- First gear of a combat robot's disc drive, in a closed, greased case.
- Motor: plain 5.00 mm round shaft, 15,000 rpm without load. No flat, no key.
- Mating gear: 43 teeth, module 0.8, 20° pressure angle, 8 mm wide, hardened. The shafts are 24.0 mm apart.
- Along the shaft, from the case's floor: mating gear from 3 to 11 mm, shaft's tip at 2.8 mm, end of the motor's boss at 15.3 mm.
- The motor's boss sits in a 17.5 mm hole of the case's lid. For a change of motor, the motor must come off the lid with this part still on its shaft.
- Torque: up to 0.8 N m when the disc jams, with shocks.
- Needed: one a year.

A centre distance of 24 mm at module 0.8 means 60 teeth in all, so this gear has 17. That is about the fewest that a 20° cutter makes without undercutting the roots. Over the tips it measures 15.2 mm and passes the 17.5 mm hole.

It is 9 mm long against the mating gear's 8, so the full face stays in mesh if the motor sits a few tenths off.

Jammed, the teeth carry 0.8 / 0.0068 = 118 N, or roughly 60 MPa at the root. Wear at 15,000 rpm matters more, so the C45 teeth are hobbed and then induction-hardened.

The shaft has neither flat nor key, so the fit carries the torque. The bore is ground after hardening to 4.985 mm, a press fit. About 3.3 mm of steel remains between bore and tooth roots.

CAD program (build123d, mm):

```python
"""Motor pinion. Z runs along the shaft toward the motor; Z = 0 lies 2.7 mm from the case's floor."""

import math
from build123d import *

Z = Vector(0, 0, 1)
BOTH = (1, -1)
BACKLASH = 0.08
HEAD_M = 0.8
MOTOR_PINION_TEETH = 17


def polar(radius, degrees):
    return Vector(radius * math.cos(math.radians(degrees)), radius * math.sin(math.radians(degrees)))


def gear_outline(module, teeth, span=None):
    """Involute teeth of 20 degrees, with a tooth on +X; span: the odd number of teeth of a sector."""
    pitch, pressure = module * teeth / 2, math.radians(20)
    base, root, tip = pitch * math.cos(pressure), pitch - 1.25 * module, pitch + module

    def half_tooth(r):
        roll = math.acos(min(base / r, 1))
        return math.degrees((math.pi * module / 2 - BACKLASH) / 2 / pitch + math.tan(pressure) - pressure - math.tan(roll) + roll)

    angles = [360 * k / teeth for k in (range(-(span // 2), span // 2 + 1) if span else range(teeth))]
    with BuildSketch() as outline:
        with BuildLine():
            for at in angles:
                for side in BOTH:
                    ThreePointArc(*[polar(r, at + side * half_tooth(r)) for r in (root, pitch, tip)])
                RadiusArc(polar(tip, at + half_tooth(tip)), polar(tip, at - half_tooth(tip)), tip)
                RadiusArc(polar(root, at + 360 / teeth - half_tooth(root)), polar(root, at + half_tooth(root)), root)
            if span:
                Polyline(polar(root, angles[-1] + 360 / teeth - half_tooth(root)), (-root, root), (-root, -root), polar(root, angles[0] - half_tooth(root)))
        make_face()
    return outline.sketch


MOTOR_PINION_L, MOTOR_PINION_BORE = 9, 5 - 0.015  # ground to a press fit on the motor's shaft

with BuildPart() as pinion:
    extrude(gear_outline(HEAD_M, MOTOR_PINION_TEETH), MOTOR_PINION_L, dir=Z)
    Hole(MOTOR_PINION_BORE / 2)

result = pinion.part
```
